The main brush of a robot vacuum needs a frame that houses it, carries its drive and follows the floor. Coordinates run from the robot's centre on the floor: x right, y ahead, z up. The roller, 18 mm in radius and 156 mm long, turns about a line along x at y 13, z 18, with its middle at x 11.5; its 20 mm square bearing blocks start 79.8 mm from there with a flange, 24 mm wide in y and 1.5 mm thick, that lies inside the frame's end walls, and go in from below. A gearbox of 0.05 N m is screwed on at x -84, at (y, z) = (30, 38) and (-5, 57). Dust leaves backward at y -2.5 through a window from x -18 to 42 and z 44 to 55. Two posts at (-50, 42) and (70, 42) taper from 6.2 mm at z 15 to 5.6 mm at z 44, where screw heads end them; the chassis floor is at z 13, and its opening for the frame runs from x -102.5 to 102.5 and y -12.5 to 38.2. The frame sinks 2 mm and rises 6 mm. A guard clips on below at z 7.5. 30,000 a year.

One stiff piece must keep roller, gearbox and posts in line, so the frame is an injection moulding in glass-filled nylon.

A half-round housing with 2 mm walls leaves 2 mm round the roller. It is open below, so that the bearing blocks slip up into their seats. Its left end is open too, for the gearbox's bearing, and lugs there take the two screws. A throat rises from the housing to the rear window.

Two sleeves ride on the posts. They reach from z 15 to 38, which gives the 2 mm down to the floor and 6 mm up to the screw heads. Their bores narrow upward from 6.4 to 6 mm, in step with the posts, so mould draft costs little guidance. But two round bores, with only 0.2 mm of play on posts 120 mm apart, would take just 0.2 mm of error in the spacing. Moulding can put the spacing 0.2 mm out in either part, and damp swells the nylon by about 0.2%, another 0.24 mm: 0.64 mm in all, and the frame would jam on its posts. So the bore at (70, 42) is a slot, 1.5 mm longer in x, and its sleeve is 1.5 mm wider in x to keep its wall; it still guides the frame fore and aft. With the frame sunk, where the posts are thicker and the play is 0.15 mm, the slot takes 0.9 mm of error; one of 1 mm would take 0.65 mm, which leaves nothing to spare. Sideways the left sleeve alone holds the frame in place and upright, so the test below must also lift it by its right end.

Four pads, with tops at z 19, give the guard's clips something to grip. Both posts stand ahead of the roller, so the frame could tilt and stick; the 23 mm sleeves work against that, and it needs a test.

The model, in CadQuery:

```python
"""Brush frame."""

import math
import cadquery as cq

WALL = 2
DRAFT = 0.6  # degrees
SMALL = 2.2  # thread-forming screws
CLEAR = {SMALL: 2.5}
FLOOR_Z = 11
FLOOR_TOP = FLOOR_Z + WALL
TRAINS = {
    "Brush": dict(screws=[(20, 17), (39, -18), (2, -17.6)]),
}
ROLLER_AT = (11.5, 13)
ROLLER_R = 18
ROLLER_L = 156
BLOCK, BLOCK_X = 20, ROLLER_L / 2 + 1.8
BRUSH_CASE_X, BRUSH_END_X, HOUSING_R, HOUSING_Z = -84, 95.4, 22, 7.5
THROAT, THROAT_TOP, THROAT_WINDOW = (-22, -2.5, 46, 15.5), 58, (44, 55)
FLOAT_POSTS = [(-50, 42), (70, 42)]
FLOAT_SLEEVE_TOP = 38
FLOAT_SLOT = 1.5  # the right post's bore is this much longer than wide, so that moulding and damp can't jam the frame
SAG = 2  # the frame can sink this far below the height at which its blades touch a flat floor; its weight bends them by about 1
CLIP_X = (-25, 48)
CLIP_W = 8
CLIP_Z = 19


def prism(x0, y0, x1, y1, z0, z1, r=1, draft=DRAFT):
    """The rounded rectangle extruded from z0 to z1, narrowing by the draft (a negative one widens it)."""
    less = abs(z1 - z0) * math.tan(math.radians(draft))
    start = cq.Sketch().rect(x1 - x0, y1 - y0).vertices().fillet(r)
    finish = cq.Sketch().rect(x1 - x0 - 2 * less, y1 - y0 - 2 * less).vertices().fillet(r - less)
    return (
        cq.Workplane("XY", origin=((x0 + x1) / 2, (y0 + y1) / 2, z0))
        .placeSketch(start, finish.moved(cq.Location(cq.Vector(0, 0, z1 - z0))))
        .loft(ruled=True)
    )


def housing_section(r, x0, x1):
    """The roller's housing, round above and drafted below."""
    y, z = ROLLER_AT[1], ROLLER_R
    lean = math.asin(0.6 / 40)
    half = (r + (z - HOUSING_Z) * math.sin(lean)) / math.cos(lean)
    side, shoulder = r * math.cos(lean), z + r * math.sin(lean)
    return (
        cq.Workplane("YZ", origin=(x0, 0, 0))
        .moveTo(y - half, HOUSING_Z)
        .lineTo(y - side, shoulder)
        .threePointArc((y, z + r), (y + side, shoulder))
        .lineTo(y + half, HOUSING_Z)
        .close()
        .extrude(x1 - x0)
    )


def block_seats():
    return [
        prism(cx - 4, ROLLER_AT[1] - BLOCK / 2 - 0.35, cx + 4, ROLLER_AT[1] + BLOCK / 2 + 0.35,
              HOUSING_Z, ROLLER_R + BLOCK / 2 + 0.05, 0.6)
        for cx in (ROLLER_AT[0] + BLOCK_X + 3, ROLLER_AT[0] - BLOCK_X - 3)
    ]


def brush_case_screws():
    """(y, z) of the screws that hold the gear case on the frame."""
    return [(ROLLER_AT[1] + v, ROLLER_R + u) for u, v in TRAINS["Brush"]["screws"][:2]]


def round_post(at, d, draft=DRAFT):
    """A circle round the left post, and a slot along x round the right one."""
    z0 = FLOOR_TOP + SAG
    height = FLOAT_SLEEVE_TOP - z0
    top = d - 2 * height * math.tan(math.radians(draft))
    base = cq.Workplane("XY", origin=(at[0], at[1], z0))
    if at == FLOAT_POSTS[0]:
        return base.circle(d / 2).workplane(offset=height).circle(top / 2).loft(ruled=True)
    return (
        base.slot2D(d + FLOAT_SLOT, d)
        .workplane(offset=height)
        .slot2D(top + FLOAT_SLOT, top)
        .loft(ruled=True)
    )


CLIP_Y = HOUSING_R + 0.9  # the catch pads' faces, from the roller's axis


def brush_mouth():
    """The open end of the housing, where the gear case's bearing enters."""
    return housing_section(HOUSING_R - WALL, BRUSH_CASE_X, 0).intersect(
        prism(-120, -50, ROLLER_AT[0] - BLOCK_X - 3.6, 80, HOUSING_Z, 60)
    )


(x, y), end = ROLLER_AT, BLOCK_X + 1.9
frame = housing_section(HOUSING_R, BRUSH_CASE_X, 110).intersect(
    prism(-120, -50, BRUSH_END_X, 80, HOUSING_Z, 60)
)
frame = frame.union(prism(*THROAT, ROLLER_R + 6, THROAT_TOP, 3))
for px, py in FLOAT_POSTS:
    frame = frame.union(round_post((px, py), 9.8))
    frame = frame.union(prism(px - 1.2, y + HOUSING_R - 10, px + 1.2, py - 4, HOUSING_Z, FLOAT_SLEEVE_TOP - 1))
for cx in CLIP_X:
    frame = frame.union(prism(cx - CLIP_W / 2, y - CLIP_Y, cx + CLIP_W / 2, y + CLIP_Y, HOUSING_Z, CLIP_Z, 0.4))
for sy, sz in brush_case_screws():  # lugs for the gear case
    lug = prism(BRUSH_CASE_X - 3, sy - 3.4, BRUSH_CASE_X + WALL, sy + 3.4 + 5 * (sy < y),
                sz + 3.4, HOUSING_Z, 0.8, -DRAFT)
    frame = frame.union(
        lug.intersect(cq.Workplane("XY", origin=(BRUSH_CASE_X, -50, 0)).box(-BRUSH_CASE_X, 130, 90, centered=False))
    )

frame = frame.cut(
    housing_section(HOUSING_R - WALL, -110, 110).intersect(prism(x - end, -50, x + end, 80, HOUSING_Z, 60))
)
frame = frame.cut(brush_mouth())
frame = frame.cut(
    prism(THROAT[0] + WALL, THROAT[1] + WALL, THROAT[2] - WALL, THROAT[3] - WALL,
          ROLLER_R + 6, THROAT_TOP - WALL, 3 - WALL)
)
for seat in block_seats():
    frame = frame.cut(seat)

window = (
    cq.Workplane("XZ", origin=((THROAT[0] + THROAT[2]) / 2, THROAT[1] + 5, sum(THROAT_WINDOW) / 2))
    .rect(THROAT[2] - THROAT[0] - 8, THROAT_WINDOW[1] - THROAT_WINDOW[0])
    .extrude(8)
    .edges("|Y")
    .fillet(2)
)
frame = frame.cut(window)
for at in FLOAT_POSTS:
    frame = frame.cut(round_post(at, 6.4, 0.55))
frame = frame.cut(
    cq.Workplane("YZ", origin=(BRUSH_CASE_X, 0, 0))
    .pushPoints(brush_case_screws())
    .circle(CLEAR[SMALL] / 2)
    .extrude(3)
)

result = frame
```
